This is the left half of the floor base of a pedal-driven arm trainer. Datum: its inner face, its sole, and the upright plane through the pedal axle.

- The opposite half stands 16 mm away; a chain wheel turns in the gap. The halves must be held rigidly together.
- A pillow block on a 41 mm pad sits 163 mm above the sole, centred 60 mm out, with two M4 screws 31 mm apart along the base. It presses down with up to 700 N.
- A 12.7 mm brace rod comes down at the rear, leaning 10° rearward at its top. Its axis meets the sole plane 170 mm behind the axle and 37 mm out.
- Pedals sweep the space beyond 92 mm out, down to 69 mm above the sole.
- It stands on small rubber feet with M4 studs, spread for side stability.
- Mass at most 6 kg; indoor use; 20 a year.

The load is modest, but the shape has to join a high bearing seat to widely spread feet. A sand casting does that in one piece. In A356 it weighs about 5 kg; iron would be about 13.

A 25 mm spine tapers from the full 376 mm length up to the bearing. A shelf reaches 88 mm out under the pad and stops short of the pedals. The sole is 19 mm thick, and its two toes run out to 147 mm, low enough for the pedals to pass over. An arched recess of 50 mm radius, open to the outside, takes metal out below the shelf.

The casting draws straight off the inner face, with 1° draft and 2.5 mm radii. It is symmetrical about the axle's plane, so the same pattern makes the opposite half. Only inner face, sole and top are milled. Five shallow 14 mm pilots locate spacers across the gap, and two M8 threads pull the halves together. The brace slides into a leaning hole with an M6 set screw.

The model, in FreeCAD:

```python
"""Left base."""

import math
import FreeCAD as App
import Part
from FreeCAD import Vector


def sin(degrees):
    return math.sin(math.radians(degrees))


def cos(degrees):
    return math.cos(math.radians(degrees))


def tan(degrees):
    return math.tan(math.radians(degrees))


ROD = 12.7
SOCKET = 12.8  # takes a rod
EDGE = 0.5  # lead-in chamfers
PITCH = {4: 0.7, 5: 0.8, 6: 1, 8: 1.25, 12: 1.25, 12.7: 1.27, 20: 1}  # ISO coarse threads to M8; M12 x 1.25, 1/2-20 UNF, M20 x 1
CLEAR = {4: 4.5, 5: 5.5, 6: 6.6, 8: 9}  # ISO 273 clearance holes
BASE_L, BASE_H, BASE_T, BASE_W, BASE_GAP = 376, 163, 19, 79, 16
TOE_L, TOE_W, TOE_R, TOE_TIP_R = 37, 147, 26, 6
SPINE_T, SPINE_TOP, SPINE_END = 25, 96, 22
STEP_L, STEP_H, ARCH_R = 114, 76, 50
SHELF_L, SHELF_W, SHELF_H = 82, 88, 42
DRAFT, CAST_R = 1, 2.5
CAST_STOCK, CAST_UNDER, CAST_OVER = 2, 5, 4  # machining stock on the inner face, the sole and the top
SPACER_PILOT = 14
SPACER_PILOT_L = 4
SPACERS = [(-18, 22), (18, 22), (-150, 13), (150, 13), (0, 100)]  # the first two take the tie screws
FOOT_H, FOOT_X, FOOT_YS = 10, 168, (100, 122)  # two rubber feet under each toe
PAD_T = 2
PILLOW_Y = 68
PILLOW_H = 13
PILLOW_SCREWS = 31
AXLE_Z = FOOT_H + BASE_H + PAD_T + PILLOW_H
CHAIN_PITCH = 8
CHAIN_LINKS = 170
WHEEL_TEETH = 38
SPROCKET_TEETH = 24
WHEEL_R, SPROCKET_R = (CHAIN_PITCH / 2 / sin(180 / n) for n in (WHEEL_TEETH, SPROCKET_TEETH))


def chain_run():
    """Distance between the sprockets' axes."""
    centres = CHAIN_LINKS * CHAIN_PITCH / 2
    for _ in range(6):
        angle = math.degrees(math.asin((WHEEL_R - SPROCKET_R) / centres))
        engaged = WHEEL_TEETH * (0.5 + angle / 180) + SPROCKET_TEETH * (0.5 - angle / 180)
        centres = (CHAIN_LINKS - engaged) * CHAIN_PITCH / 2 / cos(angle)
    return centres


CENTRES = chain_run()
STRUT_LEAN, STRUT_Y = 10, 45
AXLE_X = CENTRES * sin(STRUT_LEAN)
SHAFT_Z = AXLE_Z + CENTRES * cos(STRUT_LEAN)
BRACE_AT = 404
BRACE_REACH = 198
BRACE_DROP = 293
BRACE_GRIP, BRACE_SCREW_AT = 17, 7  # the brace's end in the base
POINT = 1 / tan(59) / 2  # length of a drill's point, in diameters


def bore(at, way, d, depth, thread=0, mouth=0):
    """The solids to cut for a hole.

    thread: length of a thread of size d
    mouth: diameter of a 90 degree countersink
    """
    core = d - PITCH[d] if thread else d
    tools = [
        Part.makeCylinder(core / 2, depth, at, way),
        Part.makeCone(core / 2, 0, core * POINT, at + way * depth, way),
    ]
    if thread:
        tools.append(Part.makeCylinder(d / 2, thread, at, way))
    if mouth:
        tools.append(Part.makeCone(mouth / 2, 0, mouth / 2, at, way))
    return tools


def tapped(at, way, size, length):
    return bore(at, way, size, length + 2 * PITCH[size], thread=length)


def corners(prism, *places):
    """The upright edges at these places, of a prism centred on z = 0."""
    return [e for e in prism.Edges
            if any(e.CenterOfMass.distanceToPoint(Vector(x, y, 0)) < 0.01 for x, y in places)]


STRUT_UP, STRUT_OUT = Vector(-sin(STRUT_LEAN), 0, cos(STRUT_LEAN)), Vector(cos(STRUT_LEAN), 0, sin(STRUT_LEAN))


def on_strut(s, down, back=0):
    return Vector(0, s * STRUT_Y, SHAFT_Z) - STRUT_UP * down - STRUT_OUT * back


def base_holes(s):
    """A half's holes: in its inner face, in its sole, in its top, and for the brace."""
    end = on_strut(s, BRACE_AT + BRACE_DROP, BRACE_REACH) - Vector(AXLE_X, s * BASE_GAP / 2, FOOT_H)
    screw = end + STRUT_UP * BRACE_SCREW_AT - STRUT_OUT * (BRACE_GRIP + 1)
    inward, up, down = Vector(0, s, 0), Vector(0, 0, 1), Vector(0, 0, -1)
    ties = [(Vector(x, 0, z), inward) for x, z in SPACERS[:2]]
    return {
        "pilots": [bore(Vector(x, 0, z), inward, SPACER_PILOT, SPACER_PILOT_L + 1, mouth=SPACER_PILOT + 2 * EDGE) for x, z in SPACERS],
        "ties": [tapped(*tie, 8, SPINE_T + 3) if s < 0 else bore(*tie, CLEAR[8], SPINE_T + 1) for tie in ties],
        "feet": [tapped(Vector(x, s * y, 0), up, 4, 11.5) for x in (-FOOT_X, FOOT_X) for y in FOOT_YS],
        "pillow": [tapped(Vector(x * PILLOW_SCREWS / 2, s * (PILLOW_Y - BASE_GAP / 2), BASE_H), down, 4, 10) for x in (-1, 1)],
        "brace": [bore(end + STRUT_UP * BRACE_GRIP, STRUT_UP * -1, SOCKET, BRACE_GRIP + ROD),
                  tapped(screw, STRUT_OUT, 6, BRACE_GRIP - 2)],
    }


def mirrored(*points):
    return [*points, *((-x, y) for x, y in reversed(points))]


def polygon_face(points):
    return Part.Face(Part.makePolygon([*points, points[0]]))


def drawn(width, *points):
    """A block that stands on the parting plane, with draft on its sides."""
    length = width + CAST_STOCK
    inset = length * tan(DRAFT)
    way = Vector(0, 1, 0)
    near = [Vector(x, -CAST_STOCK, z) for x, z in mirrored(*points)]
    far = []
    for i, point in enumerate(near):
        a = (point - near[i - 1]).cross(way).normalize()
        b = (near[(i + 1) % len(near)] - point).cross(way).normalize()
        far.append(point + (a + b) * (inset / (1 + a.dot(b))) + way * length)
    faces = [polygon_face(near), polygon_face(far)]
    for i in range(len(near)):
        faces.append(polygon_face([near[i - 1], near[i], far[i], far[i - 1]]))
    return Part.makeSolid(Part.makeShell(faces))


def base_casting():
    """The right half as it leaves the sand: parted on its inner face, drawn along Y."""
    end, top = BASE_L / 2, BASE_H + CAST_OVER
    slope = (end - SPINE_TOP / 2) / (BASE_H - SPINE_END)
    tip, heel = end - (TOE_W + CAST_STOCK) * tan(DRAFT), end - TOE_L + (TOE_W - BASE_W) * tan(DRAFT)
    sole = drawn(TOE_W + CAST_STOCK, (end + TOE_L, -CAST_UNDER), (end + TOE_L, BASE_T))
    spine = drawn(SPINE_T, (end, -CAST_UNDER), (end, SPINE_END), (SPINE_TOP / 2 - CAST_OVER * slope, top))
    arch = drawn(BASE_W, (STEP_L / 2, -CAST_UNDER), (STEP_L / 2, STEP_H))
    shelf = drawn(SHELF_W, (SHELF_L / 2, BASE_H - SHELF_H), (SHELF_L / 2, top))

    # toes
    outline = mirrored((end, -CAST_STOCK), (tip, TOE_W), (heel, TOE_W), (end - TOE_L, BASE_W))
    plan = polygon_face([Vector(x, y, -2 * BASE_T) for x, y in outline]).extrude(Vector(0, 0, 4 * BASE_T))
    plan = plan.makeFillet(TOE_R, corners(plan, *mirrored((tip, TOE_W))))
    plan = plan.makeFillet(TOE_TIP_R, corners(plan, *mirrored((heel, TOE_W))))
    plan = plan.makeFillet(CAST_R, corners(plan, *mirrored((end - TOE_L, BASE_W))))

    casting = sole.common(plan).fuse([spine, arch, shelf]).removeSplitter()
    opening = Part.makeCone(ARCH_R - (BASE_W - SPINE_T) * tan(DRAFT), ARCH_R, BASE_W - SPINE_T)
    opening.rotate(Vector(0, 0, 0), Vector(0, 0, 1), 90)  # brings the seam to the underside, clear of the arch
    opening.rotate(Vector(0, 0, 0), Vector(1, 0, 0), -90)
    opening.translate(Vector(0, SPINE_T, 0))
    casting = casting.cut(opening)

    def is_interior(edge):
        centre = edge.CenterOfMass
        x, z = abs(centre.x), centre.z
        if abs(centre.y - SPINE_T) < 0.01:  # on the spine's face, but not on its outline
            return z > 0 and x + z < end + SPINE_END - 10
        return abs(x - STEP_L / 2) < 2 and 0 < z < BASE_T  # between the arch and the sole

    return casting.makeFillet(CAST_R, [edge for edge in casting.Edges if is_interior(edge)])


s = -1

half = base_casting()
if s < 0:
    half = half.mirror(Vector(0, 0, 0), Vector(0, 1, 0))
# inner face, sole and top are milled
half = half.common(Part.makeBox(2 * BASE_L, 2 * TOE_W, BASE_H, Vector(-BASE_L, s * TOE_W - TOE_W, 0)))
for holes in base_holes(s).values():
    for tools in holes:
        for tool in tools:
            half = half.cut(tool)

result = half.removeSplitter()
Part.show(result)
```
